A welding robot stands on a hollow square column, and two equal pieces of this part, facing each other, form its four walls. With the floor as datum, they stand on a 500 x 570 mm floor plate whose top is at 25.4 mm, and carry a 460 mm square top plate whose underside is at 795 mm; small cable-chain supports are fixed to two outer faces. The robot loads the column with up to 6 kN m of overturning and 2.9 kN m of twist, and its tool works 2 m away, so stiffness counts more than strength. 3,000 are needed a year, for a dusty welding shop.

Overturning and twist together call for a closed box, as wide as the top plate allows. Each half is a channel 460 mm wide and 230 deep, laser-cut from 6.35 mm S235 and bent twice. Two halves need only two upright welds, in the middle of opposite sides, where four flat plates would need four at the corners.

The finished box has a section modulus of 1.72 million mm³, so 6 kN m gives 3.5 MPa. Over its height it tilts by 6 kN m × 770 mm / (210 GPa × 3.95 × 10⁸ mm⁴) = 0.056 mrad, or about 0.11 mm at 2 m, and only while the robot accelerates hardest.

The length is 769.6 mm, which fills the space between the plates. The inner bend radius is 10 mm; outside this makes 16.35 mm. There are no holes: supports are welded on, and cables don't pass through these walls.

CAD program (FreeCAD, mm):

```python
"""Pedestal shell."""

import math
import FreeCAD as App
import Part
from FreeCAD import Vector


PEDESTAL_H = 820
PEDESTAL_W, PEDESTAL_WALL, PEDESTAL_BEND, PEDESTAL_PLATE = 460, 6.35, 10, 25.4
TOP_PLATE_T = 25


def bent_side(half, r):
    """The edges of one side of the bent sheet, from its left end round to its right end."""
    z = PEDESTAL_PLATE
    d = r * (1 - math.cos(math.radians(45)))
    a, b = Vector(-half, 0, z), Vector(-half, r - half, z)
    c, e = Vector(r - half, -half, z), Vector(half - r, -half, z)
    f, g = Vector(half, r - half, z), Vector(half, 0, z)
    return [
        Part.LineSegment(a, b).toShape(),
        Part.Arc(b, Vector(d - half, d - half, z), c).toShape(),
        Part.LineSegment(c, e).toShape(),
        Part.Arc(e, Vector(half - d, d - half, z), f).toShape(),
        Part.LineSegment(f, g).toShape(),
    ]


outer = PEDESTAL_W / 2
inner = outer - PEDESTAL_WALL
right_end = Part.LineSegment(Vector(outer, 0, PEDESTAL_PLATE), Vector(inner, 0, PEDESTAL_PLATE)).toShape()
left_end = Part.LineSegment(Vector(-inner, 0, PEDESTAL_PLATE), Vector(-outer, 0, PEDESTAL_PLATE)).toShape()
outside = bent_side(outer, PEDESTAL_BEND + PEDESTAL_WALL)
inside = bent_side(inner, PEDESTAL_BEND)
section = Part.Face(Part.Wire(outside + [right_end] + inside[::-1] + [left_end]))
shell = section.extrude(Vector(0, 0, PEDESTAL_H - TOP_PLATE_T - PEDESTAL_PLATE))

result = shell
Part.show(result)
```
